A bag palletizing robot stands on four legs of 120 mm square mild-steel tube, and each leg needs a foot that spreads its load on a concrete floor and ties it to two M16 floor anchors, whose centres lie 92 mm from the leg's axis, one square out from each of the leg's two outer faces. When the arm stops hard, a leg presses down with up to 25 kN or lifts with up to 15 kN, and the rails that join the legs at their inner faces start 22 mm above the floor. The mill is dusty but dry, and 480 feet are needed a year.

The uplift decides the thickness. Each anchor holds 7.5 kN, 32 mm from the leg's face, so the plate bends with 7.5 x 32 = 240 N m. About 80 mm of its width takes part: at 12 mm thick that's 80 x 12² / 6 = 1,920 mm³ and 125 MPa, which suits S235. An 8 mm plate would reach 280 MPa and yield.

The plate is 190 mm square, with the leg set 25 mm off its middle both ways. That leaves a 10 mm ledge for the weld under the rails, and 60 mm outside for anchor, washer and spanner. The 12 mm leaves a gap of 10 mm under the rails.

Two 18 mm holes take the anchors with room for drilling errors in concrete. It's a flat shape with rounded corners, so it is laser-cut and tumbled, then welded to the leg and painted with it.

The part in CadQuery (millimetres):

```python
"""Foot plate. The origin is the middle of its underside, on the floor; the leg's axis stands at x = y = -25."""

import cadquery as cq

FOOT, FOOT_T, FOOT_SHIFT, ANCHOR_OUT = 190, 12, 25, 92
FOOT_HOLES = [(ANCHOR_OUT - FOOT_SHIFT, -FOOT_SHIFT), (-FOOT_SHIFT, ANCHOR_OUT - FOOT_SHIFT)]


def make_foot_plate():
    return (
        cq.Workplane("XY")
        .rect(FOOT, FOOT)
        .extrude(FOOT_T)
        .edges("|Z")
        .fillet(10)
        .cut(cq.Workplane("XY").pushPoints(FOOT_HOLES).circle(9).extrude(FOOT_T))
    )


result = make_foot_plate()
```
